We need a cam that ends the swing of a small motorised head, 1,000 a year. It stays still on a fixed upright shaft while two lever switches travel round it with the head.

Datum: the shaft's axis, with y to the rear at heading zero and heights from the gearbox's top.
- Shaft: Ø5.4 with two flats 3.7 apart, facing front and rear. The flats run from a shoulder at 0.2 up to 9.
- Levers: hinged at x ±8.5, y 8.4, each 10.8 long. They run forward, 22.5° inward, at heights from 1.3 to 4.5. A free lever's face passes 4.5 from the axis.
- Each switch opens after 7.5° of lever travel, wanted at 81° of head turn. The lever's limit is 10.5°, and the head may reach 90°.
- The switch bodies start 7.2 from the axis, and a board that turns with the head passes 5.5 in front of it.

The levers press with under 1 N. It works indoors and must not slip round the shaft.

A round hub of 4.3 mm radius stays 0.2 mm clear of the free levers and 1.2 mm clear of the board. One nose points to the rear and serves both switches. It reaches 6.3 mm, ends in a 1.5 mm radius and joins the hub by straight flanks, so a lever rides up smoothly.

At 81° the nose has lifted the lever by 1.1 mm at 8.3 mm from its hinge, which is 7.5°. At 90° the lever stands at 9.1°, still short of its 10.5° limit.

The shaft's flats set the angle and stop the cam from slipping. The hole is 0.15 mm under the shaft's size, so the edge of the card crushes and grips as it is pushed on. Resting on the shoulder, 3 mm card overlaps the levers by 1.9 mm.

Beside the hole only 1.7 mm of hub is left. That is too narrow for our steel-rule die, so the cam is laser-cut.

The model, in CadQuery:

```python
"""Limit cam. Its nose points backward, toward +y. Its underside is z = 0, and rests on the shaft's shoulder, 0.2 above the gearbox's top."""

import math
import cadquery as cq

BOARD = 3
SHAFT_D = 5.4
SHAFT_FLATS = 3.7
CAM_R, CAM_REACH, CAM_NOSE_R = 4.3, 6.3, 1.5
CAM_GRIP = 0.15  # more than the cut scatters: the card's edge crushes as it is pushed on the shaft
CAM_LEAN = math.asin((CAM_R - CAM_NOSE_R) / (CAM_REACH - CAM_NOSE_R))  # of its straight flanks


def polar(r, angle):
    return r * math.cos(angle), r * math.sin(angle)


def flatted(d, flats, height):
    """A cylinder with two flats that face +y and -y."""
    section = cq.Workplane("XY").rect(d, flats).extrude(height)
    return cq.Workplane("XY").circle(d / 2).extrude(height).intersect(section)


hub_x, hub_y = polar(CAM_R, CAM_LEAN)
nose_x, nose_y = polar(CAM_NOSE_R, CAM_LEAN)
nose_y += CAM_REACH - CAM_NOSE_R

cam = (
    cq.Workplane("XY")
    .moveTo(hub_x, hub_y)
    .lineTo(nose_x, nose_y)
    .threePointArc((0, CAM_REACH), (-nose_x, nose_y))
    .lineTo(-hub_x, hub_y)
    .threePointArc((0, -CAM_R), (hub_x, hub_y))
    .close()
    .extrude(BOARD)
    .cut(flatted(SHAFT_D - CAM_GRIP, SHAFT_FLATS - CAM_GRIP, BOARD))  # for the shaft with its two flats
)

result = cam
```
